This piece joins a tilt drive's output to a bar with two glue valves. Datum: tilt axis, valves upright; y rear, z up; x outward from the output's face.

- Output: 45 mm diameter, six M3 threads on 34 mm. Its housing is at x −4.5.
- Bar: lies against y −7, 28 mm high about z −58; two M4 threads at z −51 and −65, x 4.5. Screws enter from the rear.
- Two fixed 5 mm stop pins, reaching x 8.5, stand 32 mm from the axis, at −138° and 2° from +y towards +z. Swing freely from −30° to 70° (positive carries the bar rearward) and stop within 1° beyond.
- A Hall sensor's face is at x −2.5, its eye at y 0, z 44. It needs a 4 × 3 mm magnet opposite when upright.

Bar, valves and load weigh 2.2 kg; drive torque peaks at 16 Nm. Indoors. Sixty a year.

One plate can do all three jobs: a disc on the output, a tail for the bar and a nose for the magnet. It is milled from 12 mm 6061-T6, light because the drive must swing it.

The disc is 52 mm across. A recess 45 mm wide and 1.5 mm deep centres it on the output, and six 3.4 mm holes take the screws. Its inner face then runs 1 mm from the sensor. The nose, 8 mm wide, reaches z 48 and holds the magnet in a 4.1 mm pocket at z 44.

The tail runs from y −7 to 9 and down to z −72, the bar's lower edge. Its sides meet the pins at about −30.7° and 70.9°, so the tail is also the stop. Fillets of 5.5 mm ease its root.

The upper M4 hole with its counterbore is the weakest section, about 240 mm³. If all 16 Nm reached it, the stress would be 67 MPa, far below yield.

The model, in CadQuery:

```python
"""Tilt cheek. Here x starts at the plate's mid-thickness, 4.5 outward from the output's face; y and z start at the tilt axis."""

import cadquery as cq

CLEAR = {3: 3.4, 4: 4.5, 5: 5.5, 6: 6.6, 8: 9, 10: 11}  # ISO 273 medium
CAP_HEAD = {3: 5.5, 4: 7, 5: 8.5, 6: 10, 8: 13, 10: 16}  # ISO 4762
LEAD_IN = 0.5
U_TO_TIP = 130
U_SENSOR_AT = (17, 44)
MAGNET_POCKET, MAGNET_T = 4.1, 3
GEARHEAD_OUT = 45
GEARHEAD_OUT_BOLTS = 34
CHEEK_T, CHEEK_R = 12, 26
CHEEK_TAIL = (-7, 9)
CHEEK_BOLTS = 14
CHEEK_SINK = 3
VALVE_TIP, VALVE_MOUNT = -10, 62
VALVE_DROP = VALVE_MOUNT - VALVE_TIP - U_TO_TIP
BAR_HIGH = 28


def make_tilt_cheek():
    """Its tail carries the valve bar and swings between the stop pins; its nose holds the magnet for the home sensor."""
    tail_end = VALVE_DROP - BAR_HIGH / 2
    tail = cq.Workplane("XY", origin=(0, CHEEK_TAIL[0], tail_end)).box(
        CHEEK_T, CHEEK_TAIL[1] - CHEEK_TAIL[0], -tail_end, centered=(True, False, False)
    )
    nose = cq.Workplane("XY").box(CHEEK_T, 8, U_SENSOR_AT[1] + 4, centered=(True, True, False))
    inner = cq.Workplane("YZ", origin=(-CHEEK_T / 2, 0, 0))
    rear = cq.Workplane("ZX", origin=(0, CHEEK_TAIL[1], 0))

    piece = (
        cq.Workplane("YZ")
        .circle(CHEEK_R)
        .extrude(CHEEK_T / 2, both=True)
        .union(tail)
        .union(nose)
        # the corners where the tail and the nose meet the disc
        .edges("|X")
        .edges(cq.selectors.BoxSelector((-1, -10, -CHEEK_R - 1), (1, 10, CHEEK_R + 1)))
        .fillet(5.5)
    )

    # An H7 bore with its lead-in.
    piece = (
        piece.copyWorkplane(inner)
        .circle(GEARHEAD_OUT / 2)
        .cutBlind(1.5)
        .faces("<X")
        .edges("%CIRCLE")
        .edges(cq.selectors.RadiusNthSelector(1))
        .chamfer(LEAD_IN)
    )

    return (
        piece.copyWorkplane(inner)
        .center(0, U_SENSOR_AT[1])
        .circle(MAGNET_POCKET / 2)
        .cutBlind(MAGNET_T)
        .copyWorkplane(inner)
        .polarArray(GEARHEAD_OUT_BOLTS / 2, 30, 360, 6)
        .circle(CLEAR[3] / 2)
        .cutBlind(CHEEK_T)
        .copyWorkplane(rear)
        .pushPoints([(VALVE_DROP - CHEEK_BOLTS / 2, 0), (VALVE_DROP + CHEEK_BOLTS / 2, 0)])
        .cboreHole(CLEAR[4], CAP_HEAD[4] + 1, CHEEK_SINK, CHEEK_TAIL[1] - CHEEK_TAIL[0])
    )


result = make_tilt_cheek()
```
